- The part carries the current of a robot's drives from the main fuse to the contactor.
- Datum: the fuse's outgoing pole. The contactor's pole is 40 mm away, and both seats are level.
- Each pole is 14 mm across with an M6 screw and a serrated washer of 10 mm. The unit casings lie 3 mm below the seats.
- Two plugs on the casings rise 3 mm above the seats. The contactor's coil plug stands to the right of the bar, seen from the fuse: its near side is 9.5 mm from the line through the poles, 33.5 to 40.5 mm from the datum. The fuse's plug ends 12.5 mm behind the datum.
- Fuse and contactor are fixed separately, so the distance between the poles varies a little.
- Current: up to 90 A, behind a 100 A fuse, at 48 V.
- Closed box without a fan, with vibration and some damp.
- 100 a year.

Over 40 mm a cable with two crimped lugs would be too stiff to bend and would add two joints. A flat copper bar is shorter and simpler. It is laser-cut from 2 mm sheet and tinned, so that its contact faces stay clean in damp air.

It is a plain slot shape, 16 mm wide and 56 mm long, and covers both 14 mm seats fully. The rounded ends leave no corners to catch a tool.

The weakest section is beside a hole: (16 - 7.5) x 2 = 17 mm². At 100 A that is 5.9 A/mm², and 3.1 A/mm² between the holes. The length between the poles gives off only about 0.2 W.

The holes are 7.5 mm for M6 screws. That play takes up the spacing of the two units, so that tightening doesn't strain their terminals. The bar stays flat, as it passes 3 mm above the casings.

The contactor's coil plug sets the width. A bar of 18 mm would pass it with a gap of 9.5 - 9 = 0.5 mm, but the holes let the bar shift by 0.75 mm, so it could press on the plug. At 16 mm the gap is 9.5 - 8 = 1.5 mm, which leaves at least 0.75 mm to the plug, and the bar still covers the seats when it is shifted.

The model, in CadQuery:

```python
"""Link bar. Carries the battery's current from the fuse to the contactor.

The origin is midway between the poles, at the height of their seats; the fuse's pole is at y = -20, the contactor's at y = 20.
"""

import cadquery as cq

SHEET = 2
FUSE_AT = (-118, 116)
CONTACTOR_AT = (-118, 186)
FUSE_POLES, CONTACTOR_POLES = [[(0, s * pitch / 2) for s in (-1, 1)] for pitch in (32, 28)]
FUSE_OUT = (FUSE_AT[0], FUSE_AT[1] + FUSE_POLES[1][1])
CONTACTOR_IN = (CONTACTOR_AT[0], CONTACTOR_AT[1] + CONTACTOR_POLES[0][1])
LINK_PITCH, LINK_W, LINK_HOLE = CONTACTOR_IN[1] - FUSE_OUT[1], 16, 7.5  # the width clears the contactor's coil plug

bar = (
    cq.Workplane("XY")
    .slot2D(LINK_PITCH + LINK_W, LINK_W, 90)
    .pushPoints([(0, -LINK_PITCH / 2), (0, LINK_PITCH / 2)])
    .circle(LINK_HOLE / 2)
    .extrude(SHEET)
)

result = bar
```
